Behind a 3D printer's column hang its power supply and the fixed end of a cable chain. One bracket holds both. Datum: middle of the column's rear face at the bracket's height; x right, y back, z up.

- The column is 40 wide (x ±20), with vertical slots for M4 nuts at x = ±10.
- The supply weighs 0.47 kg and is 26 wide, 50 deep and 194 high. Its front face is at y = 15, from x = 3.5 to 29.5, with M4 threads 5.5 deep at x = 12, z = ±15. Its case gets warm. The mains plug goes in from behind at x = 16.5, z = 26, and can take 50 N to pull out.
- The chain's foot also sits at y = 15, with M3 threads 4 deep at x = −31, z = −15 and −7.
- A motor on the lifting carriage passes left of x = −21 and reaches back to y = 7. Nothing may touch it.
- Four leads, up to 1.5 mm thick, run up the column between x = −3 and 5.5.
- 400 a year.

The part touches a warm supply for hours under load, so I print it in ABS rather than PETG, which softens sooner.

Both loads sit at y = 15, so the body is a 15 mm block on the column, 46 mm high, with a wing to the left for the chain. The wing is only 6 mm thick and starts at y = 9, which lets the motor pass with 2 mm to spare. For the same reason the chain's M3 screws are countersunk in its front.

The supply's screws also go in from the column side, countersunk. M4 × 20 through 15 mm leaves 5 mm in its threads. So supply and chain are fitted first, and the bracket then goes onto the column with two M4 screws at x = −10, reached from behind between the two. The weight asks little of them: 4.6 N × 40 mm over 30 mm of spacing is 6 N. Pulling the mains plug asks more: its 50 N at x = 16.5 tip the bracket about the end of the column's flat face, at x = −18.5, so the screws hold 50 N × 35 mm / 8.5 mm = 206 N. Even under a single 7.6 mm head that is 7 MPa, which ABS bears.

A channel 10 wide and 6.5 deep passes the leads, with 8.5 mm of web behind it. It prints on its rear face, with support in the two counterbores, since the seats of the column's screws are roofs that way up.

The model, in OpenSCAD:

```openscad
// Rear bracket.
// Carries the supply and the Z chain's fixed end. About the column's rear face.

$fn = 96;
eps = 0.01;

// clearance holes, the medium ones of ISO 273
CLEAR_M3 = 3.4;
CLEAR_M4 = 4.5;
// countersinks for ISO 10642
SUNK_HEAD_M3 = 6.8;
SUNK_HEAD_M4 = 9;
SLOT = 10;
Z_X = -141;
X_MOTOR_X = -183.5;
ARM_Z = 128;
Z_CHAIN_X = 11.5;
Z_CHAIN_TIP = 57;
CHAIN_SCREWS = [5, 13];  // from a chain's tip
BRACKET_Z = 205;
BRACKET_SCREWS = [-15, 15];
BRACKET_D = 15;
BRACKET_STEP = 9;
BRACKET_H = 46;
SUPPLY_SCREW = 12;

Z_CHAIN_HOLES = [for (s = CHAIN_SCREWS)
    [X_MOTOR_X + Z_CHAIN_X - Z_X, ARM_Z + Z_CHAIN_TIP + s - BRACKET_Z]];

// A round hole along y, from one y to another.
module hole(x, z, from, to, d) {
    translate([x, from, z])
        rotate([-90, 0, 0])
            cylinder(d = d, h = to - from);
}

// A hole for a countersunk screw whose head faces the front.
module countersink(spot, head_d, shank_d, depth) {
    head = head_d / 2;
    shank = shank_d / 2;
    translate(spot)
        rotate([90, 0, 0])
            rotate_extrude()
                polygon([
                    [0, eps], [head, eps], [head, 0], [shank, shank - head],
                    [shank, -depth - eps], [0, -depth - eps]
                ]);
}

module rear_bracket() {
    difference() {
        linear_extrude(BRACKET_H, center = true)
            polygon([
                [-20, 0], [19, 0], [19, BRACKET_D], [-40, BRACKET_D],
                [-40, BRACKET_STEP], [-20, BRACKET_STEP]
            ]);

        // for the leads up the column
        linear_extrude(BRACKET_H + 2 * eps, center = true)
            offset(r = 2) offset(delta = -2)
                translate([-4, -4]) square([10, 10.5]);

        for (z = BRACKET_SCREWS) {
            hole(-SLOT, z, -eps, BRACKET_D + eps, CLEAR_M4);
            hole(-SLOT, z, 3, BRACKET_D + eps, 8.2);
            countersink([SUPPLY_SCREW, 0, z], SUNK_HEAD_M4, CLEAR_M4, BRACKET_D);
        }

        // the X motor passes 2 in front
        for (p = Z_CHAIN_HOLES)
            countersink([p[0], BRACKET_STEP, p[1]], SUNK_HEAD_M3, CLEAR_M3, BRACKET_D - BRACKET_STEP);
    }
}

rear_bracket();
```
